The apron of a hydraulic sheet folding machine swings 135 degrees on a 30 mm pin at each end, and the machine's 25 mm side plate alone is too thin a bearing for that pin; this part lengthens the bearing on the plate's outer side. Measured from the pin's axis and the plate's outer face, one bush of 38 mm outside diameter starts flush with the plate's inner face and ends 24 mm outside the plate, with an oil hole on top at 12 mm; the apron's leg turns past at 24.5 mm, and the other parts round it leave a radius of 63 mm. The plate itself ends in a round of 48 mm radius about the pin's axis, and reaches beyond it only in the quarter behind and below the pin. Each hinge takes 45 kN of the folding force in a dusty workshop and is oiled by hand from above, and 300 pieces a year are needed.

The pin needs bearing length. On the plate alone it would press with 45,000 N / (30 × 25 mm) = 60 MPa; with 24 mm added it is 45,000 / (30 × 49) = 31 MPa. The ring's 24 mm leaves 0.5 mm to the turning leg.

It is plasma cut from 25 mm plate of S355, which welds readily to the side plate. At its rolled thickness it would foul the leg at 24.5 mm, so its outer face is machined down to 24 mm after welding, in one setting with the bore. The 38 mm bore is finished after welding, in line with the plate's, because the bush needs one straight seat through both. The outside is 96 mm: that leaves a 29 mm wall round the bush and stays 15 mm inside the free radius. It also lies flush with the plate's round end, so for three quarters of the way round a fillet weld has no ledge to lie on. The ring's outer edge on the plate's side therefore has a chamfer of 6 mm at 45 degrees, which the weld fills.

A 4 mm oil hole runs down from the top at half the width, where it meets the hole in the bush. Left open upward, it would catch the workshop's dust as well as the oil, and the dust would wear the bush and the pin. An 8 mm press-in ball oiler, 10 mm long, therefore closes it; the mouth is drilled to 8 mm, 10 mm deep, and the oiler is pressed in flush. That is done after welding, because the mouth's rim lies only 2 mm from the chamfer and the weld's heat would spoil the oiler's seat.

The model, in CadQuery:

```python
"""Hinge ring. The origin lies on the pin's axis at half the ring's width, 12 mm outside the plate's outer face; x runs outward along the pin and z points up."""

import cadquery as cq

KNUCKLE_R = 48
HINGE_SEAT = 38
RING_T = 24
WELD_CHAMFER = 6  # on the plate's side

result = (
    cq.Workplane("YZ", origin=(-RING_T / 2, 0, 0))
    .circle(KNUCKLE_R)
    .circle(HINGE_SEAT / 2)
    .extrude(RING_T)
    .faces("<X")
    .edges(cq.selectors.RadiusNthSelector(-1))  # the outer edge
    .chamfer(WELD_CHAMFER)
    .copyWorkplane(cq.Workplane("XY", origin=(0, 0, KNUCKLE_R)))
    .pushPoints([(0, 0)])
    .cboreHole(4, 8, 10, depth=KNUCKLE_R)  # oil hole; its mouth takes an 8 mm ball oiler
)
```
